- A coloured border round the panel on a robot's left side, where an arm would be. It gives the plain side a drawn outline.
- Datum: the seam plane of the chest (y, front and rear alike) and the height above the floor (z).
- The panel is 1.5 mm thick and lies on the bulging chest cover. Its smooth outline passes through z 1,152 and 882 in the middle, and through y 23 at 1,146, 40 at 1,085 and 1,000, and 24 at 910.
- The panel is held by magnets and comes off by hand; the border comes with it and must not stick to the chest.
- The chest is 221 mm from the middle at its widest; the robot may be 250 there.
- It is painted in another colour than the panel, and gets brushed by sleeves and door frames.
- 100 a year.

The border has its own colour, so it is a piece of its own: each is painted whole and nobody masks a curved line. It curves with the chest in every direction. Printed PA12, filled and painted, follows that without a tool.

It is a closed band, seen from the side up to 8 mm wide and 286 mm high in all. Measured along the chest's slope, its sides are nearly 10 mm wide. The inner edge leaves 0.15 mm round the panel for glue, so the two lift off together, and the underside isn't glued to the chest.

The band is 2.85 mm thick and rises about 1.35 mm above the panel. That makes a clear shadow line. The chest falls away toward the panel's edge, so the band reaches only about 220 mm from the robot's middle, of the 250 allowed.

The bond is only as high as the panel's 1.5 mm edge, but it runs all the way round.

Both edges of the outer face have a radius of 0.8 mm. Left sharp, the inner edge would stand above the panel along the sides as a lip of only about 60 degrees, which catches sleeves and door frames and soon loses its paint. The radius there ends about 0.15 mm above the panel's face, so the bond keeps its full height.

The model, in build123d:

```python
"""Left arm frame."""

import functools
import math
from bisect import bisect
from itertools import accumulate
from build123d import *

BOND = 0.15  # glue line
PARTING_DRAFT = 2  # the half shells lean in from their parting
TORSO_ROWS = (  # z, half width, front, rear, fullness in front and behind, swell of the arm, its half depth
    (370, 172, 137, 150, 2.3, 2.3, 0, 40),
    (405, 167, 135, 146, 2.3, 2.3, 0, 40),
    (435, 162, 134, 141, 2.3, 2.3, 0, 40),
    (470, 152, 133, 134, 2.3, 2.3, 0, 40),
    (520, 148, 135, 129, 2.3, 2.3, 0, 40),
    (595, 156, 141, 130, 2.35, 2.25, 0, 40),
    (678, 166, 148, 135, 2.45, 2.2, 0, 40),
    (750, 175, 153, 139, 2.55, 2.2, 0, 40),
    (795, 182, 155, 143, 2.65, 2.2, 10, 42),
    (855, 187, 155, 146, 2.65, 2.25, 23, 52),
    (910, 188, 153, 148, 2.6, 2.3, 29, 60),
    (980, 190, 149, 149, 2.5, 2.35, 33, 66),
    (1045, 190, 143, 147, 2.5, 2.4, 31, 68),
    (1100, 188, 136, 143, 2.45, 2.45, 25, 66),
    (1148, 181, 128, 138, 2.3, 2.5, 19, 60),
    (1181, 168, 120, 133, 2.1, 2.6, 16, 54),
    (1204, 148, 103, 128, 2.0, 2.8, 5, 42),
    (1223, 121, 79, 123, 2.0, 3.0, 0, 42),
    (1243, 92, 53, 110, 2.0, 3.0, 0, 42),
    (1262, 64, 29, 95, 2.0, 3.0, 0, 42),
)
CHEST_SPAN = (650, 1258)
ARM_PANEL = ((0, 1160), (31, 1146), (48, 1085), (48, 1000), (32, 910), (0, 874))  # y, z round one half of the frame
ARM_FRAME = 8
ARM_FRAME_PROUD = 3
ARM_FRAME_EDGE = 0.8  # radius, so that no sleeve catches; a larger one would soon cut into the bond with the panel
FAR = 400


def tan(degrees):
    return math.tan(math.radians(degrees))


def faired(rows, blend):
    """The sizes at any height: straight from row to row, with each corner blended over a share of the step."""
    rates = [[(v - u) / (b[0] - a[0]) for u, v in zip(a[1:], b[1:])] for a, b in zip(rows, rows[1:])]

    @functools.cache
    def sizes(z):
        values = [v + rate * (z - rows[0][0]) for v, rate in zip(rows[0][1:], rates[0])]
        for below, row, above, before, after in zip(rows, rows[1:], rows[2:], rates, rates[1:]):
            over = blend * (above[0] - below[0]) / 2
            t = (z - row[0]) / over
            past = over * (t * (1 + math.erf(t / math.sqrt(2))) / 2 + math.exp(-t * t / 2) / math.sqrt(2 * math.pi))
            values = [v + (q - p) * past for v, p, q in zip(values, before, after)]
        return values

    return sizes


torso_sizes = faired(TORSO_ROWS, 0.55)


def oval(turn, across, deep, fullness):
    """A point of an oval: fullness 2 is an ellipse, 6 nearly square."""
    c, s = math.cos(turn), math.sin(turn)
    r = (abs(c) ** fullness + abs(s) ** fullness) ** (-1 / fullness)
    return across * r * c, deep * r * s


def drafted(depth, size):
    """The share of its size that a half shell keeps at this depth from its parting."""
    return 1 - tan(PARTING_DRAFT) * (math.hypot(depth, 2) - 2) * math.exp(-abs(depth) / 60) / size


def torso_point(turn, z):
    half, front, rear, full_front, full_rear, swell, arm = torso_sizes(z)
    x, y = oval(turn, half, rear, full_rear) if math.sin(turn) > 0 else oval(turn, half, front, full_front)
    return (x + swell * math.exp(-((y / arm) ** 4)) * x / half) * drafted(y, half), y, z


def inset(point, turn, level, wall):
    """The point that lies one wall inside the surface, at the same level."""
    at = level
    for _ in range(5 if wall else 1):
        a, b, c, d = (Vector(point(turn + i, at + j)) for i, j in ((0.01, 0), (-0.01, 0), (0, 0.2), (0, -0.2)))
        normal = (a - b).cross(c - d).normalized()
        spot, at = Vector(point(turn, at)) - normal * wall, level + wall * normal.Z
    return Vector(spot.X, spot.Y, level)


def lofted(point, levels, count, wall, start, plane=Plane.XY):
    rings = [[plane.from_local_coords(inset(point, start + 2 * math.pi * k / count, level, wall)) for k in range(count)] for level in levels]
    return Solid.make_loft([Wire([Edge.make_spline(ring, periodic=True, parameters=list(range(count + 1)))]) for ring in rings])


def spaced(point, turn, first, last, count):
    """Levels at even steps along the surface, and closer toward both ends."""
    fine = [first + (last - first) * k / 400 for k in range(401)]
    run = [0, *accumulate(math.dist(point(turn, a), point(turn, b)) for a, b in zip(fine, fine[1:]))]
    shares = [k / count - math.sin(2 * math.pi * k / count) / 10 for k in range(1, count)]
    return [first, *(fine[bisect(run, share * run[-1])] for share in shares), last]


@functools.cache
def chest_body(wall=0):
    return lofted(torso_point, spaced(torso_point, 0, CHEST_SPAN[0] - wall, CHEST_SPAN[1] - wall / 2, 25), 60, wall, math.pi / 2)


def through_x(face, x0, x1):
    """An outline drawn as (y, z), run from x0 to x1."""
    return extrude(Plane.YZ.offset(x0) * face, amount=x1 - x0, dir=(1, 0, 0), mode=Mode.PRIVATE)


def patch(body, outer, inner, *regions):
    """The part of a surface's wall, between two depths, that lies in all the regions."""
    with BuildPart(mode=Mode.PRIVATE) as wall:
        add(regions[0])
        for region in regions[1:]:
            add(region, mode=Mode.INTERSECT)
        add(body(outer), mode=Mode.INTERSECT)
        add(body(inner), mode=Mode.SUBTRACT)
    return wall.part


@functools.cache
def arm_outline(shrink=0):
    top, *flank, bottom = ARM_PANEL
    spots = [(top[0], top[1] - shrink), *((y - shrink, z) for y, z in flank), (bottom[0], bottom[1] + shrink)]
    return Face(Wire([Edge.make_spline(spots + [(-y, z) for y, z in spots[-2:0:-1]], periodic=True)]))


@functools.cache
def make_left_arm_frame():
    with BuildPart() as frame:
        add(patch(chest_body, -ARM_FRAME_PROUD, -BOND, through_x(arm_outline() - arm_outline(ARM_FRAME), 0, FAR)))
        fillet(frame.faces().sort_by(Axis.X)[-1].edges(), ARM_FRAME_EDGE)  # both edges of the outer face
    return frame.part


result = make_left_arm_frame()
```
